A benchtop glove box and its two transfer chambers have frames of aluminium tube. This piece joins three tubes at right angles.

- Datum: the outer point of the corner. Each tube starts 20 mm from it, is 20 mm square outside and 17 mm inside, and lies flush with the corner's outer faces.
- One long outer edge of each tube is rounded to R1.5.
- In some tubes the first hinge rivet is 25 mm from the tube's end, and its set tail is 4.3 mm across. Nothing may touch it.
- The joint is part of the gas wall: up to 1 mbar of nitrogen or argon inside.
- Two people lift the box, estimated at 47 kg, by its base: 47 × 9.81 / 4 = 115 N at each lower corner.
- -20 to +70 °C, with chemical vapours.
- 22 per box, 2,200 a year.

At 2,200 a year a mould pays, so this is injection moulded in PA6-GF30, which is stiff enough for thin legs.

A 20 mm block continues the outer faces of the tubes, and three legs enter them. The legs are 16.7 mm wide in 17 mm hollows. That leaves 0.15 mm a side for epoxy, and up to 0.35 mm where the draft narrows the legs. The epoxy holds the joint and seals it.

Each leg is 22 mm long. The nearest rivet tail begins 25 - 2.2 = 22.8 mm from the tube's end, so the leg stops 0.8 mm short of it.

Solid legs would be nearly 17 mm thick and would sink as they cool. One leg is therefore a hollow tube, cored right down into the block. The other two are channels with walls of about 2.3 mm. All three open in the same direction, so the mould needs no side cores, and 0.6° of draft lets the piece go. The channel legs have 1 mm chamfers at their tips to find the tubes.

The block's three outer edges are rounded to R1.5, to run on from those of the tubes. A sharp edge would stand 1.5 × (√2 - 1) = 0.6 mm proud of its rounded tube, where hands lift the box. The two rounds in line with the channel legs lie on the side away from the openings, so the other half of the mould forms them, without a side core.

CAD program (CadQuery, mm):

```python
"""Square corner."""

import cadquery as cq

CORE = 20
EDGE_R = 1.5
WALL = 1.5
LEG = 22
BOND_LINE = 0.15
LEG_WALL = 2.5
DRAFT = 0.6


def channel_leg(root, middle, width):
    inset = WALL + BOND_LINE
    outline = (
        cq.Sketch()
        .push([(root + LEG / 2 - 0.5, middle)])
        .rect(LEG + 1, width - 2 * inset)
        .reset()
        .vertices(">X")
        .chamfer(1)
    )
    channel = (
        cq.Workplane(cq.Plane((0, 0, CORE), (1, 0, 0), (0, 0, -1)))
        .center(root + (LEG - LEG_WALL) / 2, -middle)
        .rect(LEG - LEG_WALL, width - 2 * WALL - 2 * LEG_WALL)
        .extrude(CORE - WALL - LEG_WALL, taper=DRAFT)
    )
    return (
        cq.Workplane("XY", origin=(0, 0, inset))
        .placeSketch(outline)
        .extrude(CORE - 2 * inset, taper=DRAFT)
        .cut(channel)
    )


def corner_block():
    middle = CORE / 2
    tube = cq.Sketch().push([(middle, middle)]).rect(CORE, CORE).reset()

    # the three edges that meet at the datum run on from those of the tubes
    block = (
        cq.Workplane("XY")
        .placeSketch(tube)
        .extrude(CORE, taper=DRAFT)
        .edges("<X or <Y or <(1,1,0)")
        .fillet(EDGE_R)
    )

    # the upright leg is rooted 1 mm inside the block
    side = CORE - 2 * (WALL + BOND_LINE)
    root = (
        cq.Workplane("XY", origin=(middle, middle, CORE - 1))
        .rect(side, side)
        .extrude(4)
    )
    leg = (
        cq.Workplane("XY", origin=(middle, middle, CORE + 3))
        .rect(side, side)
        .extrude(LEG - 3, taper=DRAFT)
    )

    bottom = CORE - 2 * (WALL + LEG_WALL - 0.2)
    top = CORE - 2 * (WALL + LEG_WALL - 0.7)
    bore = (
        cq.Workplane("XY", origin=(middle, middle, 3))
        .rect(bottom, bottom)
        .workplane(offset=CORE + LEG - 3)
        .rect(top, top)
        .loft(ruled=True)
    )
    return block.union(root).union(leg).cut(bore)


leg = channel_leg(CORE, CORE / 2, CORE)
result = leg.union(leg.mirror((1, -1, 0))).union(corner_block())
```
